- Outer side plate of the middle link in a robot finger; 3 a year, used indoors.
- Datum: hinge to the previous link at (0, 0). With the outer face toward you and y up, x counts to the left. All in mm.
- Next hinge at (45, 0): bush 5.53 across, pressed in from inside.
- A 5 mm guide roller runs from (45, 9) to (58.3, 9), pressing up to 41 N toward +y.
- M3 countersunk screws, flush: (18, 10), (18, 2.5), (13.5, -4.5), (29.5, -4.5). Dowels, 3 mm, sliding: (20.5, -4.5), (36.5, -4.5).
- A pad plate's 16 x 2 tab enters at (24.5, -11).
- In the same plane, the previous plate has a 10 mm radius about (0, 0) and, straight, a 4.5 mm radius at (9, 9). This link closes 90° toward -y. The previous plate's own 45° edge then runs from (6.5, -6.6) to (13.5, -13.6), and is the stop if the finger is forced.
- The tip plate clears a 10.5 mm radius about (45, 0). Straight, its back edge runs from (54.9, 3.5) to (61.5, 3.5) and (64.5, 7), then toward +y. Shut at 56°, its 3.5 mm corner radius is centred at (42.3, -13.9).

The roller runs on the plate's own edge, so I choose 7075-T6, 2 mm thick, milled complete from sheet. The guide slot is 5.05 mm wide and leaves a 2 mm rim behind it. At mid-travel the roller puts about 20 N on that rim. As a clamped beam 18.4 mm long it sees 20 × 18.4 / 8 = 46 N·mm, or about 35 MPa. The plate is loaded hardest near shut, when the 41 N sits on the lobe, 4.4 mm beyond the knuckle. If the 2 mm strip in front of the slot carried that alone, it would see 41 × 4.4 = 180 N·mm, or about 140 MPa. 7075-T6 yields near 500 MPa, so it holds.

The near end is hollowed to 10.5 mm radius, 0.5 mm clear of the previous plate, and its front corner is cut at 45° to make a mitre at 90°. The far end is a 10 mm knuckle with a lobe round the guide slot. A notch in the front edge clears the tip's corner by about 0.8 mm when shut.

The bush seat is 5.5 mm, for a 0.03 mm press, with a lead-in on the inner face. The tab slot is 2.15 mm wide with round ends, so a 2 mm cutter can make it. There is a window between the screws and the guide slot, and two 1 mm holes stand beside the hinge.

The part in OpenSCAD (millimetres):

```openscad
/*
Middle plate left.

Drawn with x to the right and mirrored at the end, so the brief's x is -x on the finished part. The outer face is z = 2.
*/

$fn = 96;
eps = 0.01;

PLATE_T = 2;
MIDDLE_LENGTH = 45;
HALF_WIDTH = 13.5;
KNUCKLE_R = 10;
KNUCKLE_GAP = 0.5;
SOCKET_R = KNUCKLE_R + KNUCKLE_GAP;
GUIDE_Y = 9;
ROLLER_D = 5;
SLOT_PLAY = 0.05;
SLOT_W = ROLLER_D + SLOT_PLAY;
LOBE_R = HALF_WIDTH - GUIDE_Y;
// at the next hinge: the guide slot begins abreast of it, and the tip closes by 56 degrees
TIP_LEAN = 0;
TIP_SWING = 56;
STOP_GAP = 0.1;  // forced shut, this plate lands with its mitre on the previous plate's
MITRE_X = HALF_WIDTH + STOP_GAP;
TIP_NOTCH = [[-7.5, -HALF_WIDTH], [-4.5, -8.5]];
SHOULDER_Y = 3;
SHOULDER_TOP = 7;
CORNER_R = 1.5;
INSIDE_R = 2;
LOBE_FILLET_R = 1.2;
M3_CLEAR = 3.4;
SINK_D = 6.6;
EAR_R = 3.5;
LEAD_IN = 0.3;
MOUNT_X = 18;
BACK_SCREW_Y = 10;
INNER_SCREW_Y = 2.5;
ROW_Y = -4.5;
HEEL_SCREW_X = 13.5;
DOWEL_STEP = 7;
DOWEL_D = 3;
DOWEL_FIT = 0.02;
DOWEL_FREE_D = DOWEL_D + DOWEL_FIT;
MIDDLE_SCREW_X = 29.5;
PEG_HOLE_D = 1;
PEG_X = -5;
PEG_Y = 3.5;
WINDOW_X = 22.5;
WINDOW_TOP = 11;
WINDOW_FLOOR = -0.5;
WINDOW_R = 2.2;
MIDDLE_WINDOW = [[27.5, WINDOW_FLOOR], [31, 6], [40.5, 6], [40.5, WINDOW_TOP]];
MIDDLE_WINDOW_R = 6;
PAD_PLATE_Y = -10;
TAB_W = 16;
TAB_PLAY = 0.15;  // takes sheet that is 0.1 over its size
MIDDLE_PAD_X = 24.5;
SEAT_D = 5.5;

// Where the slot pin stands along its guide, from the hinge, at a joint angle.
function pin_x(angle, lean) = GUIDE_Y * tan(angle - lean);

function on_socket(y) = [sqrt(pow(SOCKET_R, 2) - y * y), y];

function bearing(v) = atan2(v[1], v[0]);

// Points from angle a to angle b; trim = 1 leaves out both ends.
function arc(centre, r, a, b, trim = 0) =
    let (n = max(2, ceil(abs(b - a) * $fn / 360)))
    [for (i = [trim : n - trim])
        let (t = a + (b - a) * i / n)
        centre + r * [cos(t), sin(t)]];

// Where the line through p at an angle, moved to its left by shift, leaves a circle.
function line_exit(centre, r, p, angle, shift) =
    let (
        along = [cos(angle), sin(angle)],
        left = [-sin(angle), cos(angle)],
        d = (p - centre) * left + shift
    )
    centre + d * left + sqrt(r * r - d * d) * along;

HINGE = [MIDDLE_LENGTH, 0];
GUIDE_ENDS = [for (angle = [0, TIP_SWING]) [MIDDLE_LENGTH + pin_x(angle, TIP_LEAN), GUIDE_Y]];
MOUNT_SCREWS = [[MOUNT_X, BACK_SCREW_Y], [MOUNT_X, INNER_SCREW_Y]];
CHEEK_SCREWS = [[HEEL_SCREW_X, ROW_Y], [MIDDLE_SCREW_X, ROW_Y]];

module slot_between(a, b, width) {
    hull()
        for (p = [a, b])
            translate(p) circle(d = width);
}

// The tab's corners reach into the round ends.
module tab_slot(x) {
    y = PAD_PLATE_Y - PLATE_T / 2;
    width = PLATE_T + TAB_PLAY;
    half = (TAB_W + TAB_PLAY - sqrt(width * width - PLATE_T * PLATE_T)) / 2;
    slot_between([x - half, y], [x + half, y], width);
}

module link_outline() {
    // far end: notch, round knuckle and the lobe of the guide slot
    under = GUIDE_Y - LOBE_R;
    foot = HINGE + TIP_NOTCH[0];
    apex = HINGE + TIP_NOTCH[1];
    notch_a = bearing(apex - foot);
    notch_c = line_exit(HINGE, KNUCKLE_R + INSIDE_R, foot, notch_a + 180, INSIDE_R);
    neck_c = line_exit(HINGE, KNUCKLE_R + LOBE_FILLET_R, [MIDDLE_LENGTH, under], 0, -LOBE_FILLET_R);

    // near end: 45 degree mitre, socket, shoulder and ear
    ear = MOUNT_X - EAR_R;
    shoulder = on_socket(SHOULDER_Y);
    shoulder_a = bearing([ear, SHOULDER_TOP] - shoulder);
    heel_c = line_exit([0, 0], SOCKET_R + INSIDE_R, [MITRE_X, -HALF_WIDTH], -45, INSIDE_R);
    shoulder_c = line_exit([0, 0], SOCKET_R + CORNER_R, shoulder, shoulder_a, -CORNER_R);

    polygon(concat(
        // heel and mitre
        arc(heel_c, INSIDE_R, bearing(heel_c) + 180, 225),
        arc([MITRE_X + INSIDE_R * tan(22.5), INSIDE_R - HALF_WIDTH], INSIDE_R, 225, 270),
        // notch
        arc(foot + INSIDE_R * [-tan(notch_a / 2), 1], INSIDE_R, 270, 270 + notch_a),
        arc(notch_c, INSIDE_R, notch_a + 90, bearing(notch_c - HINGE) + 180),
        // knuckle
        arc(HINGE, KNUCKLE_R, bearing(notch_c - HINGE), bearing(neck_c - HINGE), trim = 1),
        // lobe
        arc(neck_c, LOBE_FILLET_R, bearing(neck_c - HINGE) + 180, 90),
        arc(GUIDE_ENDS[1], LOBE_R, -90, 90),
        // ear and shoulder
        arc([ear + EAR_R, HALF_WIDTH - EAR_R], EAR_R, 90, 180),
        arc([ear - INSIDE_R, SHOULDER_TOP + INSIDE_R * tan((90 - shoulder_a) / 2)], INSIDE_R, 0, shoulder_a - 90),
        arc(shoulder_c, CORNER_R, shoulder_a + 90, bearing(shoulder_c) + 180),
        // socket
        arc([0, 0], SOCKET_R, bearing(shoulder_c), bearing(heel_c), trim = 1)
    ));
}

module link_window() {
    near_side = [[WINDOW_X, WINDOW_TOP], [WINDOW_X, WINDOW_FLOOR]];
    offset(r = WINDOW_R) offset(delta = -WINDOW_R)
        offset(r = -MIDDLE_WINDOW_R) offset(delta = MIDDLE_WINDOW_R)
            polygon(concat(near_side, MIDDLE_WINDOW));
}

module countersunk_hole() {
    translate([0, 0, -eps])
        cylinder(h = PLATE_T + 2 * eps, d = M3_CLEAR);
    translate([0, 0, PLATE_T - SINK_D / 2])
        cylinder(h = SINK_D / 2 + eps, r1 = 0, r2 = SINK_D / 2 + eps);
}

module plate() {
    difference() {
        linear_extrude(PLATE_T)
            difference() {
                link_outline();
                link_window();
                slot_between(GUIDE_ENDS[0], GUIDE_ENDS[1], SLOT_W);
                tab_slot(MIDDLE_PAD_X);
                translate(HINGE) circle(d = SEAT_D);
                for (p = CHEEK_SCREWS)
                    translate(p + [DOWEL_STEP, 0]) circle(d = DOWEL_FREE_D);
                for (side = [1, -1])
                    translate([MIDDLE_LENGTH + PEG_X, side * PEG_Y]) circle(d = PEG_HOLE_D);
            }
        for (p = concat(MOUNT_SCREWS, CHEEK_SCREWS))
            translate([p[0], p[1], 0]) countersunk_hole();
        // lead-in of the seat
        translate([MIDDLE_LENGTH, 0, -eps])
            cylinder(h = LEAD_IN + 2 * eps, r1 = SEAT_D / 2 + LEAD_IN + eps, r2 = SEAT_D / 2 - eps);
    }
}

mirror([1, 0, 0]) plate();
```
